On a five-burner hob, the two right-hand burners share one loose pan support. 4,000 a year.

Datum: hob centre on the sunk floor around the burners; x right, y rearward.

- Burners at (252, 135) and (252, -73); their caps, up to 70 mm across, end 27 mm up.
- Raised seats surround them, up to 57 mm from the rear burner's axis and 49 mm from the front one's.
- Floor available: x from 124, where the next support ends, to 358; rear edge y 227. The front edge runs from y -165 at x 215 to about -212 at x 358. The right-hand corners are rounded, to 22 mm radius in front and 7 mm at the rear.
- Load: a 20 kg pot on either burner. Pans measure 100 to 200 mm across the base.
- Pans stand 15 to 30 mm above the caps.
- Parts over the flame reach about 350 °C. It must not scratch the stainless floor, and must lift out for washing.

Heat, load and a branched shape suit sand-cast iron, enamelled against rust and food. A frame 12 mm wide and 7 mm high follows the edge of the floor, clear of the raised seats. Fingers rise from it to 45 mm, and with 3 mm silicone feet, pushed into four drilled holes, pans stand 21 mm above the caps.

Each burner has four finger tips, 36 mm from its axis, so a 100 mm pan overlaps every one. Between the burners one lengthwise bar serves both, carried by a cross bar.

The fingers are about 5 mm wide, to block little flame, and 7 mm deep. The longest stands 72 mm free of its leg: with a quarter of 200 N at its tip the stress is 50 x 72 / 42 = 86 MPa, against about 200 MPa for grey iron. A pot resting on two fingers would double that, so this needs a load test. All upright faces have draft for the sand mould.

CAD program (CadQuery, mm):

```python
"""Right support. x and y are the brief's; z = 0 is the frame's underside, 3 mm above the floor."""

import math
import cadquery as cq

BURNER_X, WOK_Y, BURNER_ROWS = 252, 31, 208
FRONT_Y, REAR_Y = WOK_Y - BURNER_ROWS / 2, WOK_Y + BURNER_ROWS / 2
GRATE_H = 45
GRATE_BAR = 12
GRATE_FRAME = 7
GRATE_GAP = 2
GRATE_X, GRATE_SPLIT, GRATE_D, GRATE_KNEE, GRATE_TIP = 356, 124, 388, 215, -210
GRATE_FRONT, GRATE_BACK = WOK_Y - GRATE_D / 2, WOK_Y + GRATE_D / 2
FINGER_T = 5
FINGER_H = 7
FINGER_LEG = 13
FINGER_LEAN = 5
FINGER_GAP = 36


def rounded(sketch, x, y, radius):
    """The sketch with its corner at (x, y) rounded."""
    return sketch.reset().vertices(cq.selectors.NearestToPointSelector((x, y, 0))).fillet(radius).reset()


def drilled(d, depth):
    """The room that a 118 degree drill leaves above z = 0."""
    return (
        cq.Workplane("XZ")
        .polyline([(0, 0), (d / 2, 0), (d / 2, depth), (0, depth + 0.3 * d)])
        .close()
        .revolve(360, (0, 0, 0), (0, 1, 0))
    )


def grate_outline(left, grow=0):
    """The plan of the support from x = left; the front edge sweeps forward toward the hob's end."""
    points = [(left, GRATE_FRONT), (GRATE_KNEE, GRATE_FRONT), (GRATE_X, GRATE_TIP), (GRATE_X, GRATE_BACK), (left, GRATE_BACK)]
    outline = cq.Wire.makePolygon([cq.Vector(x, y, 0) for x, y in points], close=True)
    if grow:
        outline = outline.offset2D(grow, "intersection")[0]
    plan = cq.Sketch().face(outline)
    for corner in outline.Vertices():
        x, y, _ = corner.toTuple()
        knee, tip = abs(x - GRATE_KNEE) < 10, y < GRATE_FRONT - 20
        plan = rounded(plan, x, y, 300 - grow if knee else max((20 if tip else 5) + grow, 2))
    return plan


def finger(reach, leg=True):
    """A finger along x from the frame's outer edge; without its leg, a length of bar."""
    low = GRATE_H - FINGER_H
    start = [(FINGER_LEAN, GRATE_H), (0.5, 1), (FINGER_LEG - 1, 1), (FINGER_LEG + FINGER_LEAN, low)] if leg else [(0.3, GRATE_H), (0, low)]
    points = [*start, (reach, low), (reach - 0.3, GRATE_H)]
    side = cq.Sketch().face(cq.Wire.makePolygon([cq.Vector(x, y, 0) for x, y in points], close=True))
    if leg:
        side = rounded(side, *start[0], 5)
        side = rounded(side, *start[3], 3)
    bottom = (FINGER_T + 2) / 2
    top = bottom - GRATE_H / math.tan(math.radians(88.7))
    section = (
        cq.Workplane("YZ")
        .polyline([(-bottom, 0), (bottom, 0), (top, GRATE_H), (-top, GRATE_H)])
        .close()
        .extrude(reach)
    )
    return cq.Workplane("XZ").placeSketch(side).extrude(FINGER_T, both=True).intersect(section)


def grate_feet(left, right):
    inset = GRATE_BAR / 2
    return [(x, y) for x in (left + inset, right - inset) for y in (GRATE_FRONT + inset + 4, GRATE_BACK - inset - 4)]


def grate_casting(left, fingers, bars=()):
    """A frame with fingers and legless bars, each given as (x, y, heading, reach)."""
    grate = cq.Workplane("XY").placeSketch(grate_outline(left)).extrude(GRATE_FRAME, taper=4)
    opening = cq.Workplane("XY").placeSketch(grate_outline(left, -GRATE_BAR)).extrude(GRATE_FRAME, taper=-4)
    grate = grate.cut(opening)
    for members, leg in ((fingers, True), (bars, False)):
        for x, y, heading, reach in members:
            grate = grate.union(finger(reach, leg).rotate((0, 0, 0), (0, 0, 1), heading).translate((x, y, 0)))
    return grate


def side_casting():
    left, span = GRATE_SPLIT + GRATE_GAP, GRATE_X - GRATE_SPLIT - GRATE_GAP
    front = GRATE_FRONT + (GRATE_TIP - GRATE_FRONT) * (BURNER_X - GRATE_KNEE) / (GRATE_X - GRATE_KNEE) + 1
    return grate_casting(left, [
        *[(left, y, 0, BURNER_X - FINGER_GAP - left) for y in (FRONT_Y, REAR_Y)],
        *[(GRATE_X, y, 180, GRATE_X - BURNER_X - FINGER_GAP) for y in (FRONT_Y, REAR_Y)],
        (left, WOK_Y, 0, span / 2 + 1), (GRATE_X, WOK_Y, 180, span / 2 + 1),
        (BURNER_X, front, 90, FRONT_Y - FINGER_GAP - front), (BURNER_X, GRATE_BACK, 270, GRATE_BACK - REAR_Y - FINGER_GAP)],
        [(BURNER_X, FRONT_Y + FINGER_GAP, 90, REAR_Y - FRONT_Y - 2 * FINGER_GAP)])


GRATE_FOOT_D, GRATE_FOOT_DEPTH = 4, 4

grate = side_casting()
for x, y in grate_feet(GRATE_SPLIT + GRATE_GAP, GRATE_X):
    grate = grate.cut(drilled(GRATE_FOOT_D, GRATE_FOOT_DEPTH).translate((x, y, 0)))

result = grate
```
